A robot's sprung bumper needs two of these on each side, each to carry a spring and a switch and to end the bumper's travel: 400 a year. From a datum on the floor plate's top face, with y pointing outward, there are M3 threads at x = ±13 mm, the plate's edge lies 22 mm to one side, and the bumper's flat face rests at y = 15, reaches from 0.3 to 28 mm up and may move in by 4 mm; the 8.5 mm spring is 18 mm long at rest, lies 6.5 mm up and ends at y = 18, and the switch is 6.4 mm thick, with two 2.2 x 13 tapping screws 9.5 mm apart that must sit 12.5 mm behind the resting face. A stalled robot can press one stop with 230 N.

Spring seat, switch seat and stop must keep their distances from one another, so they are one piece. It is printed in PA12, which also holds tapping screws.

The nose ends at y = 15 - 4 = 11, right under the switch, so the bumper cannot crush the lever. The load spreads over about 240 mm², or 1 MPa. Pressed at mid-height, the block pulls on its two screws with 230 x 8.5 / 7 = 280 N together.

The spring sits in a 9.2 mm pocket 11 mm deep, whose floor at y = 0 gives it its 18 mm. The block is 17 mm high: the pocket ends at 11, and the switch lies on top, level with the bumper's face. Its 1.8 mm pilot holes are 7.1 mm deep for 6.6 mm of screw. They pass the pocket with only half a millimetre between, which is the thinnest spot.

Ears 4 mm thick take the M3 screws. They end at 17 mm, 5 mm short of the plate's edge.

The model, in FreeCAD:

```python
"""Bumper block."""

import FreeCAD as App
import Part
from FreeCAD import Vector

BUMPER_TRAVEL = 4
BLOCK_Y = 193
BLOCK = (18, 14, 17)
BLOCK_EAR, BLOCK_SCREW_X = 4, 13
PUSH_Z = 6.5
PAD_Y = 208
POCKET_D = 9.2
SWITCH_PITCH = 9.5
SWITCH_REACH = 12.5
CLEAR = {2.2: 2.4, 3: 3.4, 4: 4.5, 5: 5.5, 6: 6.6, 8: 9}
PILOT = {2.2: 1.8}  # for tapping screws in plastics
Y = Vector(0, 1, 0)
Z = Vector(0, 0, 1)


def bore(d, depth, point, z_dir=Z):
    """A hole's cylinder, from point down against z_dir."""
    return Part.makeCylinder(d / 2, depth, point, z_dir * -1)


SWITCH_SCREWS = [(-SWITCH_PITCH / 2, 0), (SWITCH_PITCH / 2, 0)]
BLOCK_SWITCH = Vector(0, PAD_Y - SWITCH_REACH - BLOCK_Y, BLOCK[2])

nose = PAD_Y - BUMPER_TRAVEL - BLOCK_Y
block = Part.makeBox(BLOCK[0], nose + BLOCK[1] / 2, BLOCK[2],
                     Vector(-BLOCK[0] / 2, -BLOCK[1] / 2, 0))

ear_length = 2 * BLOCK_SCREW_X + 8
ears = Part.makeBox(ear_length, BLOCK[1], BLOCK_EAR,
                    Vector(-ear_length / 2, -BLOCK[1] / 2, 0))
corners = [e for e in ears.Edges if e.BoundBox.ZLength > BLOCK_EAR / 2]
ears = ears.makeFillet(3, corners)
block = block.fuse(ears).removeSplitter()

holes = [bore(CLEAR[3], BLOCK_EAR, Vector(x, 0, BLOCK_EAR))
         for x in (-BLOCK_SCREW_X, BLOCK_SCREW_X)]
holes.append(bore(POCKET_D, nose, Vector(0, nose, PUSH_Z), Y))
holes += [bore(PILOT[2.2], 7.1, BLOCK_SWITCH + Vector(x, y, 0))
          for x, y in SWITCH_SCREWS]

result = block.cut(holes)
Part.show(result)
```
